Ten conveyor rollers, 203.2 mm apart, need a side beam at each end that carries half of a 1,000 kg pallet. From the beam's underside and mid-length, the roller axes are 119 mm up; each bearing housing has a 50 mm spigot, a 98 mm flange and three M6 screws on an 80 mm circle. M10 screws enter from a deck below at ±450, ±860 and ±965, through 1 mm shim washers on which alone the beam rests; between ±390 there is no deck. M10 screws to the cross rods pass through at ±203.2 and ±978, 114 mm up, and pallet guides may be fixed on top with M8 screws midway between rollers. The beam may be 1,996 mm long and 200 mm high, and should be light; 80 are needed a year.

Flat aluminium bar, 180 x 25 mm, gives the section without any forming. At 1,990 mm a finished beam weighs about 23 kg, where steel would weigh 66 kg.

The bearing flanges reach 168 mm above the underside, so a 180 mm bar backs them fully. Strength has ample margin: half the pallet, 4.9 kN, at the middle of the 900 mm between the innermost shims gives 8 MPa at a bored section and bends it about 0.1 mm.

The 25 mm thickness serves the threads. An M10 in the lower edge keeps 7.5 mm of metal on each side, and its thread is 26 mm deep because aluminium is soft. The M6 threads are 12 mm deep and the nine M8 ones on top 16 mm.

The ten 50 mm bores and all other holes are drilled in one jig, so both beams match. Two more M6 threads sit in the inner face.

The model, in CadQuery:

```python
"""Rail."""

import math
import cadquery as cq

PITCH = {3: 0.5, 4: 0.7, 5: 0.8, 6: 1.0, 8: 1.25, 10: 1.5, 12: 1.75, 16: 2.0}  # ISO 261, coarse
CORE = {3: 2.5, 4: 3.3, 5: 4.2, 6: 5, 8: 6.8, 10: 8.5, 12: 10.2, 16: 14}  # tap drills
CLEAR = {3: 3.4, 4: 4.5, 5: 5.5, 6: 6.6, 8: 9, 10: 11}  # ISO 273, medium
CHAIN_PITCH = 12.7
DECK_TOP = 320
ROLLERS, ROLLER_Z = 10, 440
ROLLER_PITCH = 16 * CHAIN_PITCH
ROLLER_X = [(k - (ROLLERS - 1) / 2) * ROLLER_PITCH for k in range(ROLLERS)]
RAIL_L = 1990
RAIL_H = 180
RAIL_T = 25
RAIL_BORE = 50
RAIL_SHIM = 1
RAIL_LOW = DECK_TOP + RAIL_SHIM
RAIL_TOP_HOLES = [k * ROLLER_PITCH for k in range(-4, 5)]
RAIL_FACE_HOLES = [(590, 438), (612, 400)]  # x, z
RAIL_SCREW_X = (450, 860, 965)
ROD_X = (-978, -ROLLER_PITCH, ROLLER_PITCH, 978)
ROD_Z = 435
FLANGE_PCD = 80
UP = cq.Workplane("XY", origin=(0, 0, RAIL_H))
DOWN = cq.Workplane("YX")  # local y, x
FAR = cq.Workplane("ZX", origin=(0, RAIL_T, 0))  # local z, x
NEAR = cq.Workplane("XZ")


def polar(radius, angles):
    return [(radius * math.cos(math.radians(a)), radius * math.sin(math.radians(a))) for a in angles]


def blind_threads(part, face, points, d, depth):
    """Tapped holes, drilled three pitches deeper."""
    core = CORE[d]
    drilled = depth + 3 * PITCH[d]
    tool = (
        cq.Workplane("XZ")
        .polyline([
            (0, 0),
            (d / 2, 0),
            (d / 2, -depth),
            (core / 2, -depth),
            (core / 2, -drilled),
            (0, -drilled - 0.3 * core),  # the drill's point
        ])
        .close()
        .revolve(360, (0, 0), (0, 1))
        .val()
    )
    return part.copyWorkplane(face).pushPoints(points).cutEach(lambda loc: tool.moved(loc), True)


FLANGE_SCREWS = polar(FLANGE_PCD / 2, (90, 210, 330))

axis_z = ROLLER_Z - RAIL_LOW
p = (
    cq.Workplane("XY")
    .box(RAIL_L, RAIL_T, RAIL_H, centered=(True, False, False))
    .copyWorkplane(FAR)
    .pushPoints([(axis_z, x) for x in ROLLER_X])
    .hole(RAIL_BORE)
    .pushPoints([(ROD_Z - RAIL_LOW, x) for x in ROD_X])
    .hole(CLEAR[10])
)
p = blind_threads(p, FAR, [(axis_z + v, x + u) for x in ROLLER_X for u, v in FLANGE_SCREWS], 6, 12)
p = blind_threads(p, NEAR, [(x, z - RAIL_LOW) for x, z in RAIL_FACE_HOLES], 6, 12)  # thread and depth
p = blind_threads(p, UP, [(x, RAIL_T / 2) for x in RAIL_TOP_HOLES], 8, 16)
p = blind_threads(p, DOWN, [(RAIL_T / 2, s * x) for x in RAIL_SCREW_X for s in (-1, 1)], 10, 26)

result = p
```
